Behind a servo motor's stator sits a spring-applied brake; this housing encloses it and supports the rear bearing. Stations run rearward from the front joint face, angles from horizontal, seen from the front.

- Front: bore 120 H7 to centre in; four M6 bolts from behind on a 133 mm circle, from -30° every 90°; 3 mm dowel at radius 64, -35.5°.
- Brake magnet: 108 mm outside, 55 mm bore, rear face at 35.5, M5 threads on a 63 mm circle at 30°, 150°, 270°.
- Bearing sleeve: 50 mm outside, from 22 to 39.2.
- Rear plate at 42: 47 mm spigot, 84 mm O-ring, M4 screws on a 63 mm circle at 90°, 210°, 330°.
- On top, a two-pin brake plug must be reachable under a lid, 41.5 × 42 mm with M3 screws on a 32 mm square.
- Within 130 mm square, but on top up to 70 mm from the axis.
- Corners clear of the motor's four M8 mounting screws and their 16 mm washers, on a 145 mm circle from 45° every 90°.
- Brake torque up to 16.3 N m, bearing load 247 N; IP67.
- 12,000 a year.

A closed barrel with an inner hub, fins and a plug bay suits die casting in A380. The die opens along the shaft, and one slide from above forms the bay. Spigot, magnet seat and sleeve seat are then turned.

The barrel wall is about 3 mm. Its end wall thickens to 6.5 mm under the magnet, where countersunk M5 screws enter from behind, inside the O-ring. The hub is 54.9 mm outside, so it centres the magnet's 55 mm bore, and holds the sleeve in its own 50 mm seat.

The M6 bolts pass through bosses 29.3 mm long near the corners. Fins between them add cooling surface and taper rearward with the draft.

A 32 × 14 mm window joins the plug bay to the brake. The lid's threads are blind. Pads 0.8 mm high round them set the squeeze of a 1 mm gasket. Small pockets in both joint faces thin the lid's screw bosses.

CAD program (build123d, mm):

```python
"""Brake housing.

Z = 0 is the front joint face and Z points to the front, so the brief's stations run along -Z; Y is up.
Names that end in _AT are measured along Z from the motor's mounting face, 111 mm in front of that joint.
"""

from functools import cache
from math import cos, radians, sin, tan
from build123d import *

STOCK = 0.5
DRAFT, CORE_DRAFT = 1, 2
LEAD_IN = 0.5
PITCH = {3: 0.5, 4: 0.7, 5: 0.8, 6: 1}
CLEARANCE = {3: 3.4, 4: 4.5, 5: 5.5, 6: 6.6}
SUNK = 0.2  # a countersunk head lies this far under the face
CORD, GROOVE_W, GROOVE_DEEP = 1.5, 2, 1.15  # O-rings
THICK_GASKET = 1
SQUEEZED = 0.8
STOP_D = 5
HIGH_STOP = THICK_GASKET * SQUEEZED
FRAME = 130
AXIS_Z = HALF = FRAME / 2
SIDE_HALF, RECESS, EDGE_R = 39, (50.3, 40.3), 1  # the recess clears the 16 mm washer of an M8 screw
SIDES = (0, 90, 180, 270)
TOP = 90
BOLT_R = 66.5
BOLT_ANGLE = -30
DOWEL_R = 64
DOWEL_ANGLE = -35.5
DOWEL_SLIP = 3.2
DOWEL_HOLE = 3.5
SPIGOT_L = 5.5
GROOVE_FROM = 1.5
REGISTER_PLAY = 0.02
FLANGE_T = 13.5
HOUSING_L = 97.5
HOUSING_AT = -FLANGE_T - HOUSING_L
STATOR_D = 120
BRAKE_L, FOOT_T, BARREL_R, BARREL_EDGE = 42, 4.7, 59.6, 2.5
BOSS_L, BOSS_FROM, BOSS_EDGE, BOSS_END = 29.3, 26.2, 1.8, 1.3
FIN_ANGLES = (-21, -15, -10, -5, 0, 5, 10, 15.5, 22, 28.5, 35.5)
TOP_FINS, TOP_WEB = (23, 29, 35.5), (25, 58.3)  # a web fills the wedge between the first of them and the channel
FIN_R, FIN_T, FIN_END_R = 64.6, (2.7, 1.5), 4
BRAKE_ROOM_R, END_WALL, END_PAD, END_PAD_R, REAR_HUB_D, REAR_HUB_L = 56.6, 4.5, 6.5, 39, 55, 20
CHANNEL_W, CHANNEL_Y, CHANNEL_FLOOR, CHANNEL_ROOM = 42.6, 66, 59.8, (35, 23)
WINDOW_L, WINDOW_W, WINDOW_DEEP = 32, 14, 5.5
SAVER, SAVER_SPOTS = (8, 3.5, 2), ((17, 62), (13.5, 58))  # pockets in both joint faces thin the lid's bosses
LID_SCREWS = 32
LID_TAP = 7
REAR_BEARING = (20, 47, 14)
REAR_BEARING_AT = -148
WAVE = (39.2, 46.6, 0.6, 2.2)  # bore, outside, sheet, working height
LINER_D = 50
LINER_AT = REAR_BEARING_AT - WAVE[3]
FACE_RING_D = 84
POLE_R, BODY_SCREW_ANGLE, PLATE_SCREW_ANGLE = 31.5, 30, 90
LOW = (Align.CENTER, Align.CENTER, Align.MIN)
HIGH = (Align.CENTER, Align.CENTER, Align.MAX)


def turned(point, angle):
    c, s = cos(radians(angle)), sin(radians(angle))
    return (point[0] * c - point[1] * s, point[0] * s + point[1] * c)


def polar(r, angle):
    return turned((r, 0), angle)


def ring_of(r, count, first=0):
    return [polar(r, first + k * 360 / count) for k in range(count)]


def square_of(pitch, x=0, y=0):
    return [(x + i * pitch / 2, y + j * pitch / 2) for i, j in ((-1, -1), (1, -1), (1, 1), (-1, 1))]


def lean(length, angle=DRAFT):
    return length * tan(radians(angle))


BOLTS = ring_of(BOLT_R, 4, BOLT_ANGLE)
DOWEL = polar(DOWEL_R, DOWEL_ANGLE)
BODY_SCREWS = ring_of(POLE_R, 3, BODY_SCREW_ANGLE)
PLATE_SCREWS = ring_of(POLE_R, 3, PLATE_SCREW_ANGLE)


def half_section(points, radius=0, rounded=()):
    """A closed outline of (radius, z) to revolve; the corners listed by number are rounded."""
    with BuildSketch(Plane.XZ) as section:
        Polygon(*points, align=None)
        if rounded:
            fillet([section.vertices().sort_by_distance((*points[k], 0))[0] for k in rounded], radius)
    return section.sketch


def tapped_hole(d, depth, way=-1):
    """A blind thread from z = 0, drilled three pitches deeper."""
    core, drilled = (d - PITCH[d]) / 2, depth + 3 * PITCH[d]
    steps = [(0, 0), (d / 2, 0), (d / 2, depth), (core, depth), (core, drilled), (0, drilled + lean(core, 20))]
    with BuildPart() as hole:
        revolve(half_section([(r, way * z) for r, z in steps]), Axis.Z)
    return hole.part


def sunk_hole(d, depth, way=-1):
    """A clearance hole from z = 0 with the countersink of ISO 10642."""
    mouth, r = 1.12 * d + SUNK, CLEARANCE[d] / 2
    with BuildPart() as hole:
        revolve(half_section([(0, 0), (mouth, 0), (r, way * (mouth - r)), (r, way * depth), (0, way * depth)]), Axis.Z)
    return hole.part


def frame_outline(z=0):
    """The square with its four corner recesses."""
    quarter = [(HALF, -SIDE_HALF), (HALF, SIDE_HALF), RECESS, RECESS[::-1]]
    with BuildSketch(Plane.XY.offset(z)) as outline:
        Polygon(*[turned(p, side) for side in SIDES for p in quarter], align=None)
        fillet(outline.vertices(), EDGE_R)
    return outline.sketch


def cross_room(size, plane=Plane.XY):
    """A square room that leaves a screw boss in each corner."""
    with BuildSketch(plane) as room:
        Rectangle(*size)
        Rectangle(*size, rotation=90)
        fillet(room.vertices(), 2)
    return room.sketch


def spigot_line(d, face, way):
    """From the joint face over the O-ring groove to the spigot's chamfered end, as (radius, z)."""
    r, floor, far = (d - REGISTER_PLAY) / 2, d / 2 - GROOVE_DEEP, GROOVE_FROM + GROOVE_W
    steps = [(FRAME, 0), (r, 0), (r, GROOVE_FROM), (floor, GROOVE_FROM), (floor, far), (r, far), (r, SPIGOT_L - LEAD_IN), (r - 2 * LEAD_IN, SPIGOT_L + LEAD_IN), (FRAME, SPIGOT_L + LEAD_IN)]
    return [(x, face + way * z) for x, z in steps]


def make_ring(bore, outside, length):
    with BuildPart() as ring:
        with BuildSketch():
            Circle(outside / 2)
            Circle(bore / 2, mode=Mode.SUBTRACT)
        extrude(amount=length)
    return ring.part


def brake_fin():
    start, end = 1 - FOOT_T, 0.3 - BRAKE_L
    with BuildPart() as fin:
        side = [(BRAKE_ROOM_R, start), (FIN_R, start), (FIN_R - lean(start - end), end), (BRAKE_ROOM_R, end)]
        extrude(half_section(side, FIN_END_R, (2,)), amount=FIN_T[0], both=True)
        with BuildSketch(Plane.YZ):
            Polygon((-FIN_T[0] / 2, start), (-FIN_T[1] / 2, end - 1), (FIN_T[1] / 2, end - 1), (FIN_T[0] / 2, start), align=None)
        extrude(amount=FRAME, mode=Mode.INTERSECT)
        fillet(fin.edges().filter_by(lambda e: abs(e.center().Y) > 0.5 and e.center().X > BRAKE_ROOM_R + 0.1 and e.center().Z < start - 1), 0.55)
    return fin.part


def bolt_boss():
    inner, wall = RECESS[1], SIDE_HALF + (RECESS[1] - SIDE_HALF) * (HALF - RECESS[1]) / (HALF - RECESS[0])
    with BuildPart() as boss:
        with BuildSketch(Plane.XY.offset(STOCK)):
            Polygon((HALF, -BOSS_FROM), (inner, -BOSS_FROM), (inner, 3 - wall), (HALF, -SIDE_HALF), align=None)
        extrude(amount=-BOSS_L - STOCK, taper=DRAFT)
        fillet(boss.edges().filter_by(lambda e: 1 - BOSS_L < e.center().Z < 0 and e.center().X > inner + 1), BOSS_EDGE)
        fillet(boss.edges().group_by(Axis.Z)[0].filter_by(lambda e: e.center().X > inner + 1), BOSS_END)
    return boss.part


def channel_plane(y):
    return Plane((0, y, -BRAKE_L / 2), x_dir=(0, 0, 1), z_dir=(0, 1, 0))


def channel_core():
    """The room for the brake's plug under the lid, formed by a slide"""
    top = CHANNEL_Y + 2.5
    with BuildPart() as core:
        extrude(cross_room(CHANNEL_ROOM, channel_plane(top)), amount=CHANNEL_FLOOR - top, taper=2 * CORE_DRAFT)
    return core.part


def brake_room():
    """What the core forms inside the barrel, round the bearing hub"""
    floor, pad, hub_end = END_WALL - BRAKE_L, END_PAD + STOCK - BRAKE_L, REAR_HUB_L + STOCK - BRAKE_L
    hub, seat, register = REAR_HUB_D / 2 + STOCK, LINER_D / 2 - STOCK, REAR_BEARING[1] / 2 - STOCK
    shoulder, back = LINER_AT - HOUSING_AT + STOCK, -BRAKE_L - STOCK
    room = [
        (0, SPIGOT_L), (BRAKE_ROOM_R, SPIGOT_L), (BRAKE_ROOM_R - 1.2, floor), (END_PAD_R + 2, floor), (END_PAD_R, pad),
        (hub + 0.2, pad), (hub - 0.2, hub_end), (seat + 0.2, hub_end), (seat - 0.3, shoulder), (register, shoulder), (register - 0.2, back), (0, back),
    ]
    with BuildPart() as core:
        revolve(half_section(room, 1.5, (2, 3)), Axis.Z)
    return core.part


def metal_savers():
    with BuildPart() as pockets:
        for (x, y), z, way in zip(SAVER_SPOTS, (STOCK, -BRAKE_L - STOCK), (-1, 1)):
            with BuildSketch(Plane.XY.offset(z)), Locations((x, y), (-x, y)):
                SlotOverall(*SAVER[:2])
            extrude(amount=way * (SAVER[2] + STOCK), taper=3 * CORE_DRAFT)
    return pockets.part


@cache
def brake_casting():
    length = BRAKE_L + 2 * STOCK
    with BuildPart() as casting:
        extrude(frame_outline(STOCK), amount=-FOOT_T - STOCK, taper=DRAFT)
        with PolarLocations(0, 4):
            add(bolt_boss())
        spigot = STATOR_D / 2 + STOCK
        barrel = [(0, SPIGOT_L), (spigot, SPIGOT_L), (spigot + 0.2, STOCK), (BARREL_R, STOCK), (BARREL_R - lean(length), STOCK - length), (0, STOCK - length)]
        revolve(half_section(barrel, BARREL_EDGE, (4,)), Axis.Z)
        with BuildPart() as channel:
            with BuildSketch(Plane.XY.offset(STOCK)):
                Rectangle(CHANNEL_W, CHANNEL_Y + HIGH_STOP + 0.2 + lean(length), align=(Align.CENTER, Align.MIN))
            extrude(amount=-length, taper=DRAFT)
            fillet(channel.edges().group_by(Axis.Z)[0].filter_by(Axis.Y), BOSS_EDGE)
        with BuildSketch():
            Rectangle(*TOP_WEB, align=(Align.MAX, Align.MIN))
        extrude(amount=FIN_END_R - BRAKE_L, taper=DRAFT)
        with Locations(*[Rot(0, 0, side + a) for side in SIDES for a in (TOP_FINS if side == TOP else FIN_ANGLES)]):
            add(brake_fin())
        add(brake_room(), mode=Mode.SUBTRACT)
        add(channel_core(), mode=Mode.SUBTRACT)
        add(metal_savers(), mode=Mode.SUBTRACT)
        with Locations((0, 0, -BOSS_L)), Locations(*BOLTS):
            Cone(2.3, 3.15, BOSS_L + STOCK, align=LOW, mode=Mode.SUBTRACT)
    return casting.part


def rear_seat():
    """From the inside: the liner's seat, its shoulder and the register for the plate, as (radius, z)"""
    seat, register, hub_end, shoulder = LINER_D / 2, REAR_BEARING[1] / 2, REAR_HUB_L - BRAKE_L, LINER_AT - HOUSING_AT
    return [(seat + LEAD_IN, hub_end), (seat, hub_end - LEAD_IN), (seat, shoulder), (register, shoulder), (register, LEAD_IN - BRAKE_L), (register + LEAD_IN, -BRAKE_L)]


hub, hub_end, pad = REAR_HUB_D / 2 - 0.05, REAR_HUB_L - BRAKE_L, END_PAD - BRAKE_L
with BuildPart() as housing:
    add(brake_casting())
    revolve(half_section(spigot_line(STATOR_D, 0, 1)), Axis.Z, mode=Mode.SUBTRACT)
    inside = [(0, hub_end + 2), (END_PAD_R + 2, hub_end + 2), (END_PAD_R + 2, pad), (hub, pad), (hub, hub_end)]
    revolve(half_section([*inside, *rear_seat(), (FRAME, -BRAKE_L), (FRAME, -BRAKE_L - 2), (0, -BRAKE_L - 2)]), Axis.Z, mode=Mode.SUBTRACT)
    with Locations(channel_plane(CHANNEL_Y)):
        Box(FRAME, FRAME, 5, align=LOW, mode=Mode.SUBTRACT)
    with Locations(channel_plane(CHANNEL_Y + HIGH_STOP)), Locations(*square_of(LID_SCREWS)):
        Cylinder(STOP_D / 2, HIGH_STOP, align=HIGH)
        add(tapped_hole(3, LID_TAP), mode=Mode.SUBTRACT)
    with BuildSketch(channel_plane(CHANNEL_FLOOR)):  # window to the brake's leads
        SlotOverall(WINDOW_L, WINDOW_W)
    extrude(amount=-WINDOW_DEEP, mode=Mode.SUBTRACT)
    with Locations(*BOLTS):
        Hole(CLEARANCE[6] / 2)
    with Locations(*PLATE_SCREWS):
        Hole(4 / 2)
    with Locations((0, 0, -BRAKE_L)):
        add(make_ring(FACE_RING_D + CORD - GROOVE_W, FACE_RING_D + CORD + GROOVE_W, GROOVE_DEEP), mode=Mode.SUBTRACT)
        with Locations(*BODY_SCREWS):
            add(sunk_hole(5, END_PAD + 1, 1), mode=Mode.SUBTRACT)
    with Locations(DOWEL):
        Cylinder(DOWEL_SLIP / 2, DOWEL_HOLE, align=HIGH, mode=Mode.SUBTRACT)

result = housing.part
```
